This part hangs a hip drive from the side hinge of a walking exoskeleton. Datum: the drive's axis, x up, leg side inward.

The drive bolts on from outside. It has a 41.95 mm pilot standing 5 mm inward and six M4 threads on a 27 mm radius, at 30° and every 60°. The hinge block lies on the leg side, with M4 threads at x = 108 and 139, 10 mm either side of the centre line.

A stop block sits on the leg side too: two 6 mm pins on a 35.5 mm radius, 45° either side of an M3 screw on the same radius. That screw lies 35° from x toward the wearer's back, so on opposite sides of the part for the two legs. A thigh link turns 1.5 mm inside the leg face.

Loads: 29 N m about the axis, 40 N m sideways in a stumble. Dry use, sweat. 100 a year, both legs.

Every interface lies on one of two parallel faces, so a flat plate does the job: laser-cut, then drilled and reamed in a jig.

The sideways 40 N m decides material and thickness. At the lower pair of hinge screws two 4.5 mm holes leave 27 of 36 mm: 40 000 / (27 × 5² / 6) = 356 MPa. 7075-T6 bears about 500; 4 mm sheet would see 556. At 5 mm the plate also ends flush with the drive's pilot.

The head is an 88 mm disc with a 42.2 mm hole, which leaves 5.5 mm outside the stop pins. Fillets of 30 mm lead it into the strip. The six drive screws are countersunk on the leg face, because the thigh link passes 1.5 mm away.

Both stop positions are in every plate, four pin holes and two M3 threads, so one part serves left and right. The pin holes are 0.025 mm under size to hold the pins. Black anodising resists sweat.

The part in CadQuery (millimetres):

```python
"""Hip upright."""

import math
import cadquery as cq

LEFT, RIGHT = -1, 1  # the sign of y where that leg's stop screw lies
SIDES = {LEFT: "left", RIGHT: "right"}
HIP_STOPS = (-35, 105)  # where the thigh link meets its stop pads
CLEARANCE = {2.5: 2.9, 3: 3.4, 4: 4.5, 5: 5.5}
SINK = 2.24  # countersunk head over thread, ISO 10642
LINK_T, LINK_W, RING_D = 5, 36, 88
UPRIGHT_L = 147
STOP_R = 35.5
STOP_PIN = 6
STOP_PIN_ANGLE = 45
PIN_FIT = 0.025
NOSE_D = 42
MOUNT_R = 27


def polar(radius, angles, centre=0):
    return [(centre + radius * math.cos(math.radians(a)), radius * math.sin(math.radians(a))) for a in angles]


MOUNT_HOLES = polar(MOUNT_R, range(30, 360, 60))
EYE_BOLTS = [(x, z) for x in (-10, 10) for z in (108, 139)]


def stop_holes(*middles):
    """The pins and the screws of stop blocks that lie toward these angles."""
    return polar(STOP_R, [a + side * STOP_PIN_ANGLE for a in middles for side in SIDES]), polar(STOP_R, middles)


UPRIGHT_STOPS = stop_holes(*[side * sum(HIP_STOPS) / 2 for side in SIDES])  # for the left and for the right leg
UPRIGHT_BOLTS = [(z, x) for x, z in EYE_BOLTS]


def link_blank(length, head):
    bar = cq.Workplane("XY").box(length, LINK_W, LINK_T, centered=(False, True, False))
    return (
        cq.Workplane("XY")
        .circle(head / 2)
        .extrude(LINK_T)
        .union(bar)
        .edges("|Z").edges(">X")
        .fillet(5)
        .edges("|Z").edges("<X")
        .fillet(30)
    )


def ring_link(length, stops):
    pins, screws = stops
    return (
        link_blank(length, RING_D)
        .faces(">Z").workplane(origin=(0, 0, 0))
        .hole(NOSE_D + 0.2)
        .faces("<Z").workplane(origin=(0, 0, 0))
        .pushPoints(MOUNT_HOLES)
        .cskHole(CLEARANCE[4], SINK * 4, 90)
        .faces(">Z").workplane(origin=(0, 0, 0))
        .pushPoints(pins)
        .hole(STOP_PIN - PIN_FIT)
        .faces(">Z").workplane(origin=(0, 0, 0))
        .pushPoints(screws)
        .hole(3)
    )


result = (
    ring_link(UPRIGHT_L, UPRIGHT_STOPS)
    .faces(">Z").workplane(origin=(0, 0, 0))
    .pushPoints(UPRIGHT_BOLTS)
    .hole(CLEARANCE[4])
)
```
